The robot's left arm, as seen from its front, is a gloved one, split lengthwise into a front and a back half; this is the front. Datum: the shoulder axis and the face of the body's shoulder pad.

The arm turns in a 10.4 mm hole through a wall that reaches from the pad's face to 4 mm inside. The body's shells close round it. The drive ends in two springy prongs on the axis, 5.8 mm across with ridges 6.7 mm across, reaching 2.8 mm out past the pad. They swing the arm 19 degrees each way. If a child forces it, it should click on in steps of 60 degrees.

Two 2.3 by 8 mm screws come from the back half, 8.6 mm out and 3.6 mm down, and 11.6 mm out and 26 mm down. At 35 mm down, the body lies 6.5 mm inside the pad's plane; at 35 mm up, where a forced arm can point, 2.3 mm. Keep within 28 mm outward. Limbs must stand a 67 N pull. 100,000 a year.

Steps of 60 degrees call for a hexagon. Mine is 6 mm across flats and 6.9 across corners, so the 6.7 mm ridges rest in the corners and are squeezed 0.35 mm a side over each flat. A round mouth of 7 mm leaves the prongs free to bend before they reach it.

The arm turns on a 10 mm journal. Half of a 14 mm collar behind the wall holds it; on both halves together, 67 N on about 32 mm² is 2 MPa when the pull runs along the axis. A pull outward at the fist, 35 mm below the axis, also bends the journal: 67 N × 35 mm is 2.3 N m, and on a 10 mm tube bored to 7 mm, with a section modulus of 75 mm³, that is 31 MPa. With 2 MPa of straight pull it comes to 33 MPa. ABS yields at about 40 MPa, so the journal holds, but with only a fifth in hand. The journal needs no fastener, since the body closes over it.

The half is an ABS moulding with 1.4 mm walls, hollow from the elbow to the fist and open at the split, so it leaves the mould without slides. Two bosses have 1.9 mm pilot holes, 7 mm deep, for the screws, whose heads stay out of sight behind. The thumb is on this half only. The fist reaches 23.3 mm out.

Forced right up, the arm lies beside the head, where the body is only 2.3 mm inside the pad's plane. With its middle 9.5 mm out, the fist would reach 2.8 mm inside that plane and overlap the head by 0.5 mm. I therefore set it 11 mm out: it reaches 1.3 mm inside, which leaves a gap of about 1 mm. The back half's fist has to meet this one, so I ask its designer to move it 1.5 mm outward, to 11 mm.

The model, in CadQuery:

```python
"""Glove arm front."""

import math
import cadquery as cq

DRAFT = 1
LEAD_IN = 0.3
PILOT = 1.9
BOSS = 4.8
SHOULDER_X = 50.7
STUB_D, COLLAR_D, COLLAR_T, COLLAR_END_X = 10, 14, 1.6, 44.9
CLICK_FLATS = 6
CLICK_MOUTH_D = 7
ARM_WALL, ARM_GAP = 1.4, 0.3
GLOVE_FLANGE_D, GLOVE_FLANGE_S, ELBOW_S, ELBOW_BEND, ELBOW_R = 22.4, (0.7, 3.4), 3, 8.8, 8.3
GLOVE_SLEEVE = [(8.3, -8.8), (8.2, -10.6, 1.2), (5.9, -10.8), (5.9, -14), (8.9, -16.5, 5), (9.2, -26.4, 20), (9.6, -35)]
GLOVE_FIST, GLOVE_THUMB, THUMB_BLEND = (11, -35.2, 12.3, 8.2, 11, 7.2), (4.8, -33.8, 3.6, 6.2, 14, 2.6), (5, -28.6, 3.2, 6.4, 8, 2.2)  # the fist clears the head when the arm is forced up
GLOVE_SCREWS = [(8.6, -3.6), (11.6, -26)]
ARM_PILOT_L = 7


def step(point, distance, angle):
    return point[0] + distance * math.cos(math.radians(angle)), point[1] + distance * math.sin(math.radians(angle))


def outline(plane, points):
    """A closed wire through (u, v) corners; a third number rounds that corner."""
    corners = [cq.Vector(p[0], p[1]) for p in points]
    path = plane.moveTo(corners[0].x, corners[0].y)
    for k in range(1, len(points)):
        here = corners[k]
        if len(points[k]) < 3:
            path = path.lineTo(here.x, here.y)
            continue
        radius = points[k][2]
        back, on = (corners[k - 1] - here).normalized(), (corners[(k + 1) % len(corners)] - here).normalized()
        half = back.getAngle(on) / 2
        reach = radius / math.tan(half)
        start = here + back * reach
        middle = here + (back + on).normalized() * (radius * (1 / math.sin(half) - 1))
        path = path.lineTo(start.x, start.y).threePointArc(middle, here + on * reach)
    return path.close()


def grown(points, by):
    """The same corners, moved outward."""
    way = math.copysign(1, sum(a[0] * b[1] - a[1] * b[0] for a, b in zip(points, points[1:] + points[:1])))
    out = []
    for a, p, b in zip(points[-1:] + points[:-1], points, points[1:] + points[:1]):
        come, go = cq.Vector(p[0] - a[0], p[1] - a[1]).normalized(), cq.Vector(b[0] - p[0], b[1] - p[1]).normalized()
        shift = cq.Vector(come.y + go.y, -come.x - go.x) * (way * by / (1 + come.dot(go)))
        out.append((p[0] + shift.x, p[1] + shift.y, *(max(r + by * way * math.copysign(1, come.cross(go).z), 0.1) for r in p[2:])))
    return out


def hexagon(flats, angle=0):
    return [step((0, 0), flats / math.sqrt(3), angle + 60 * k) for k in range(6)]


def peg(at, d, long, draft):
    """A round pin or hole from y = 0 to the front, d across at its start and narrowing by the draft."""
    tip = d / 2 - long * math.tan(math.radians(draft))
    return cq.Workplane(obj=cq.Solid.makeCone(d / 2, tip, long, cq.Vector(at[0], 0, at[1]), cq.Vector(0, -1, 0)))


def pilot_hole(at, long):
    """For a thread-forming screw."""
    return peg(at, PILOT, long, 0.8)


def turned(profile, angle=180):
    """A closed (radius, length) profile revolved about the x axis; by default only the front half."""
    return outline(cq.Workplane("XZ"), [(p[1], p[0], *p[2:]) for p in profile]).revolve(angle, (0, 0), (1, 0))


def solid_profile(points):
    """An outer (radius, length) line closed on its axis."""
    return [(0, points[0][1]), *points, (0, points[-1][1])]


def arc_oval(plane, wide, high, less, more):
    """Tangent arcs about (0, 0). The corners' radius is less than the height by the given amount."""
    corner = high - less
    drop = ((wide - corner) ** 2 - less ** 2) / (2 * less)
    meet = math.degrees(math.atan2(drop, wide - corner))
    oval = plane.moveTo(wide + more, 0)
    for way in (1, -1):
        for centre, radius, a, b in (((wide - corner, 0), corner, 0, meet), ((0, -drop), high + drop, meet, 180 - meet), ((corner - wide, 0), corner, 180 - meet, 180)):
            middle, end = (step(centre, radius + more, t) for t in ((a + b) / 2, b))
            oval = oval.threePointArc((way * middle[0], way * middle[1]), (way * end[0], way * end[1]))
    return oval.close().val()


def lump(row, inset=0):
    """A pebble along y, from a row (x, z, half width, half height, depth, edge radius)."""
    x, z, wide, high, deep, edge = row
    long, short, rings = max(wide, high), min(wide, high), []
    for rise in (0, deep - inset):
        plane = cq.Workplane("XZ" if wide > high else "ZX", origin=(-x, -rise, z))
        rings.append(arc_oval(plane, long, short, (long - short) / 5, -inset - rise * math.tan(math.radians(1))))
    pebble = cq.Workplane(obj=cq.Solid.makeLoft(rings, True))
    return pebble.faces("<Y").edges().fillet(edge - inset)


def arm_stub(reach):
    """The journal that turns between the shells, with its collar inside them."""
    inner = COLLAR_END_X + COLLAR_T - SHOULDER_X
    line = [(COLLAR_D / 2, inner - COLLAR_T + 0.12), (COLLAR_D / 2, inner - 0.6), (COLLAR_D / 2 - 0.9, inner - 0.05), (STUB_D / 2, inner), (STUB_D / 2, reach)]
    return turned([(r, -s) for r, s in [(0, inner - COLLAR_T), *line, (0, reach)]])


def arm_socket(reach):
    """A hexagon for the ridges on the drive's prongs, behind a round mouth in which the prongs are free to bend"""
    end, r = COLLAR_END_X - SHOULDER_X, CLICK_MOUTH_D / 2
    line = [(r + LEAD_IN + 0.5, end - 0.5), (r, end + LEAD_IN), (r, -0.8), (CLICK_FLATS / 2 - 0.2, 0.2)]
    ridges = cq.Workplane("YZ", origin=(-reach, 0, 0)).polyline(hexagon(CLICK_FLATS, 30)).close().extrude(reach + 1)
    return turned(solid_profile([(r, -s) for r, s in line]), 360).union(ridges)


def glove_body(inset=0):
    x, r = -ELBOW_S - ELBOW_BEND, ELBOW_R - inset
    line = GLOVE_SLEEVE[1:]
    if inset:
        line = [(ELBOW_R, 0), *line]
        line = grown(line + [(-p[0], *p[1:]) for p in reversed(line)], -inset)[1:len(line)]
        line = [(r - 0.2, -ELBOW_BEND - 0.4), (line[1][0], line[1][1] + 0.3), *line[2:]]
    elbow = (
        cq.Workplane("YZ", origin=(-ELBOW_S, 0, 0))
        .moveTo(0, r)
        .threePointArc((-r, 0), (0, -r))
        .close()
        .revolve(90, (0, -ELBOW_BEND), (-1, -ELBOW_BEND))
    )
    sleeve = outline(cq.Workplane("XZ", origin=(x, 0, 0)), solid_profile([(r, -ELBOW_BEND), *line])).revolve(180, (0, 0), (0, -1))
    return (
        elbow.union(sleeve)
        .union(lump(GLOVE_FIST, inset))
        .union(lump(THUMB_BLEND, inset))
        .union(lump(GLOVE_THUMB, inset))
    )


screws, (near, far) = [(-s, z) for s, z in GLOVE_SCREWS], GLOVE_FLANGE_S
flange = [(0, -near), (GLOVE_FLANGE_D / 2, -near - 0.3, 0.4), (GLOVE_FLANGE_D / 2, -far + 0.3, 1.2), (0, -far - 0.2)]

half = (
    glove_body()
    .cut(glove_body(ARM_WALL))
    .union(turned(flange))
    .union(arm_stub(near + 1))
    .union(turned(solid_profile([(STUB_D / 2 + 1.5, -ARM_GAP), (STUB_D / 2 + 1.5, -near - 1)])))
)

boss_room = glove_body(ARM_WALL / 2)
for at in screws:
    half = half.union(peg(at, BOSS, 20, -DRAFT).intersect(boss_room))

half = half.cut(arm_socket(far + 0.5))
for at in screws:
    half = half.cut(pilot_hole(at, ARM_PILOT_L))

result = half
```
